This piece ties two side rails of a welded frame together, and a set has four: two in the base, two in the roof ring. At 200 sets that makes 800 a year. Take z from the rail's underside, y from the frame's middle and x from the member's own middle. The rails' webs face each other at y ±743. Two M10 bolts come through each web at x ±35, z 92.5. A floor sheet ends at z 7, and the member lies on it. In the base, two long beams land on it at z 90, between y 365 and 455 on either side, with 0.4 kN each. On the base's member at the control end the fuel tank lies too, at z 90 over y ±360, with about 1 kN when full. In the roof ring, two M10 bolts for the radiator's stays pass upright at x 20, y ±378. It lives under a canopy, among oil and damp.

One piece serves all four places, so it carries both the tabs for the rails and the stay holes. I cut it by laser from 5 mm S235 and fold it into an open trough 130 wide, with its web on the floor and its legs up to z 90. The beams and the tank then land on two upright edges.

Each beam's 0.4 kN acts about 333 mm from the nearer rail, a moment of 133 N m. The tank's 1 kN, spread over 720 mm, adds 0.5 kN × (743 − 180) mm, or 282 N m, at the middle. The trough's modulus is about 17 cm³, so under the 415 N m of both the stress is near 24 MPa and strength does not set the thickness.

The web's ends fold up into tabs 108 wide that lie flat on the rails. They rise to z 115, which leaves 17 mm of steel over the 11 mm bolt holes. The legs stop 11 mm short of the rails, so that the four folds never meet in a corner. Powder coat keeps off rust.

The part in build123d (millimetres):

```python
"""Cross member."""

from build123d import *

WIDTH = 1500
SKIN = 2
BEND_RADIUS = {0.8: 1, 1.5: 1.5, 2: 2, 3: 3, 4: 5, 5: 6, 6: 8, 8: 10, 10: 12}  # inside, by thickness
CLEAR = {4: 4.5, 5: 5.5, 6: 6.6, 8: 9, 10: 11, 12: 13.5, 16: 17.5}  # ISO 273, medium
RAIL_H = 185
RAIL_T = 5
RAIL_WEB = SKIN + RAIL_T
CROSS_W = 130
CROSS_PITCH = 70
CROSS_TAB = 115
FORK_H = 85
DECK = FORK_H + RAIL_T
FLOOR_T = 2
FLOOR_Z = RAIL_T + FLOOR_T
RADIATOR_LINE = 378
STAY_FOOT = 20
X, Y, Z = Vector(1, 0, 0), Vector(0, 1, 0), Vector(0, 0, 1)
CUT = Mode.SUBTRACT
SIDES = (-1, 1)


def about(size, middle=0):
    return middle - size / 2, middle + size / 2


def bend_zone(t):
    return BEND_RADIUS[t] + t


def across(axis, at):
    """The plane square to X, Y or Z; its coordinates are the two other axes, in the order x, y, z."""
    return Plane.YZ.offset(at) if axis.X else Plane.XZ.offset(-at) if axis.Y else Plane.XY.offset(at)


def outline(plane, points):
    """A sketch through points (u, v) or (u, v, corner radius)."""
    with BuildSketch(plane) as sketch:
        with BuildLine():
            Polyline(*[p[:2] for p in points], close=True)
        make_face()
        for u, v, radius in (p for p in points if len(p) == 3):
            fillet(sketch.vertices().sort_by_distance((u, v, 0))[0], radius)
    return sketch.sketch


def prism(axis, span, points, mode=Mode.ADD):
    extrude(outline(across(axis, min(span)), points), abs(span[1] - span[0]), dir=axis, mode=mode)


def rounds(axis, span, d, places=((0, 0),), bore=0, mode=Mode.ADD):
    """Circles or rings, extruded along an axis."""
    with BuildSketch(across(axis, min(span))) as sketch:
        with Locations(*places):
            Circle(d / 2)
            if bore:
                Circle(bore / 2, mode=CUT)
    extrude(sketch.sketch, abs(span[1] - span[0]), dir=axis, mode=mode)


def holes(axis, span, d, places=((0, 0),)):
    rounds(axis, span, d, places, mode=CUT)


def fold(axis, span, path, t, radius=None):
    """Bent sheet along an axis. The path follows one face; the metal lies to its left, or to its right if t is negative."""
    points, radius = [Vector(*p) for p in path], radius or BEND_RADIUS[abs(t)]
    normals = [Z.cross((b - a).normalized()) for a, b in zip(points, points[1:])]
    face, back = [], []
    for point, before, after in zip(points, [normals[0], *normals], [*normals, normals[-1]]):
        behind, turning = point + (before + after) * (t / (1 + before.dot(after))), before.cross(after).Z * t
        radii = [(radius + abs(t),), (radius,)] if abs(turning) > 1e-6 else [(), ()]
        face.append((point.X, point.Y, *radii[turning < 0]))
        back.append((behind.X, behind.Y, *radii[turning > 0]))
    prism(axis, span, face + back[::-1])


def channel(axis, span, us, web, tips, t):
    """A folded U with its outside at us and web, and its legs ending at tips."""
    fold(axis, span, [(us[0], tips), (us[0], web), (us[1], web), (us[1], tips)], t if tips > web else -t)


def inset(span, by):
    return span[0] + by, span[1] - by


CROSS_BOLTS = [(x, RAIL_H / 2) for x in about(CROSS_PITCH)]
STAY_BOLTS = [(STAY_FOOT, side * RADIATOR_LINE) for side in SIDES]

span = about(WIDTH - 2 * RAIL_WEB)
with BuildPart() as member:
    channel(Y, inset(span, bend_zone(RAIL_T)), about(CROSS_W), FLOOR_Z, DECK, RAIL_T)
    channel(X, inset(about(CROSS_W), bend_zone(RAIL_T)), span, FLOOR_Z, CROSS_TAB, RAIL_T)
    holes(Y, span, CLEAR[10], CROSS_BOLTS)
    holes(Z, (0, DECK), CLEAR[10], STAY_BOLTS)

result = member.part
```
